The data link's antenna sits inside the right wing, under an opening in the top skin. Design the flush panel that closes the opening and carries the antenna.

Datum is the centre of the opening: 86.6 mm fore and aft, 124.6 mm along the span, with 6.3 mm corner radii, in a curved skin 1 mm thick. The antenna is a flat strip, 12 x 44 x 2 mm, its length along the span. Its centre is 22 mm aft and 33 mm inboard, with its top about 8 mm below the outer surface.

Three stringers, 2 mm thick, run along the span under the skin, 34 mm ahead, 2 mm aft and 40 mm aft of the datum. At each end of the opening the first two are let in 1.5 mm deep over 16 mm; the third is not. A rib 3 mm thick crosses under the opening, 5 mm inboard of the datum, and reaches up to the skin's inner face.

Suction reaches about 10 N. Nothing that blocks 2.4 GHz may lie over the antenna. The panel is fitted to the skin before the wing is closed. 100 a year.

The panel must match a wing surface that curves and tapers, and it must let radio waves through. Sintered PA12 does both without a tool.

The outer plate is 86 x 124 mm and 1 mm thick, so it lies flush with a 0.3 mm gap all round. At each end a small step leads down to a flange, 72 mm long and 1 mm thick, which reaches nearly 7 mm under the skin. The panel goes in from below and is bonded there. The two flanges give about 1,000 mm² of bond, so 10 N of suction is only 0.01 MPa. They pass over two stringers within the 1.5 mm let-ins and stop 3 mm short of the third.

A pad of 8 x 40 mm hangs from the plate, inboard of the rib, and the antenna is bonded to its flat underside. The pad sets the antenna's depth and keeps it level although the skin above is curved. The antenna can so be fitted and checked on the loose skin.

The model, in CadQuery:

```python
"""Right radome, in the wing's axes: x aft from the root leading edge, y to the right from the aircraft's middle, z up from the chord line. The opening's centre is at x = 130, y = 565."""

import math
import cadquery as cq

BOND = 0.15  # glue line
SEAM = 0.08  # each shell stands this far from its parting plane
SKIN = 1.0
HALF_SPAN = 1250
PANEL_JOINT = 385
ROOT_CHORD = 280
TIP_CHORD = 182
TIP_SETBACK = 76
CAMBER, WING_THICK = 0.035, 0.13
RADOME_X, RADOME_Y, RADOME_LENGTH, RADOME_WIDTH = 130, 565, 86, 124
ANTENNA = (152, 532, 16)


def slab(x, y, length, width, r, z0, z1):
    """An upright prism with round corners."""
    return cq.Workplane("XY", origin=(x, y, z0)).rect(length, width).extrude(z1 - z0).edges("|Z").fillet(r)


def foil(chord, camber, thick, side, off, end=1.0, count=16):
    """Points of a NACA four-digit section, upper (side 1) or lower (-1), standing off the skin's inner face by off."""
    def at(u):
        x = u * u
        half = 5 * thick * (0.2969 * u - 0.126 * x - 0.3516 * x ** 2 + 0.2843 * x ** 3 - 0.1036 * x ** 4)
        mean = camber * (1 - ((x - 0.4) / (0.4 if x < 0.4 else 0.6)) ** 2)
        return complex(x, mean + side * half) * chord
    points = [(-off - chord / 1500, 0)]  # draft at the parting
    for k in range(1, count + 1):
        u = math.sqrt(end) * k / count
        along = at(u + 1e-5) - at(u - 1e-5)
        p = at(u) + side * off * 1j * (1 if u == 1 else along / abs(along))
        points.append((p.real, p.imag + side * SEAM))
    return points


def wing(y):
    """Leading edge, chord, camber and thickness at a span station."""
    share = max(y - PANEL_JOINT, 0) / (HALF_SPAN - PANEL_JOINT)
    return TIP_SETBACK * share, ROOT_CHORD + (TIP_CHORD - ROOT_CHORD) * share, CAMBER, WING_THICK


def loop(first, second):
    """A closed outline from two rows of points that run the same way."""
    edges = [cq.Edge.makeSpline(row, parameters=list(range(len(row)))) for row in (first, second)]
    edges += [cq.Edge.makeLine(first[k], second[k]) for k in (0, -1) if (first[k] - second[k]).Length > 1e-6]
    return cq.Wire.assembleEdges(edges)


def panel_points(panel, y, side, off, end=1.0, count=16):
    x0, *section = panel(y)
    return [cq.Vector(x0 + x, y, z) for x, z in foil(*section, side, off, end, count)]


def panel_outline(panel, y, off, end=1.0):
    return loop(*(panel_points(panel, y, side, off, end) for side in (1, -1)))


def panel_solid(panel, y0, y1, off, end=1.0):
    return cq.Workplane(obj=cq.Solid.makeLoft([panel_outline(panel, y, off, end) for y in (y0, y1)], True))


def panel_layer(panel, y0, y1, side, inner=0.0, outer=SKIN, end=1.0):
    """A skin, or a layer under it."""
    def row(y, off):
        nose, *rest = panel_points(panel, y, side, off, end)
        return [nose + cq.Vector(0, 0, side * SEAM), *rest]
    return cq.Workplane(obj=cq.Solid.makeLoft([loop(row(y, inner), row(y, outer)) for y in (y0, y1)], True))


def make_right_radome():
    """A flush panel over the antenna, bonded under the skin by a flange at each end."""
    y0, y1 = RADOME_Y - RADOME_WIDTH, RADOME_Y + RADOME_WIDTH
    radome = panel_layer(wing, y0, y1, 1, 0, end=0.9).intersect(
        slab(RADOME_X, RADOME_Y, RADOME_LENGTH, RADOME_WIDTH, 6, 0, 40)
    )
    for end in (-1, 1):
        edge = RADOME_Y + end * RADOME_WIDTH / 2
        web = panel_layer(wing, y0, y1, 1, -0.6, 0.5, 0.9).intersect(
            slab(RADOME_X, edge - 3 * end, RADOME_LENGTH - 16, 4, 1, 0, 40)
        )
        flange = panel_layer(wing, y0, y1, 1, -BOND - 1, -BOND, 0.9).intersect(
            slab(RADOME_X, edge, RADOME_LENGTH - 14, 14, 3, 0, 40)
        )
        radome = radome.union(web).union(flange)
    post = slab(0, 0, 8, 40, 2, 0, 20).translate(ANTENNA).intersect(panel_solid(wing, y0, y1, 0.5))
    return radome.union(post)


result = make_right_radome()
```
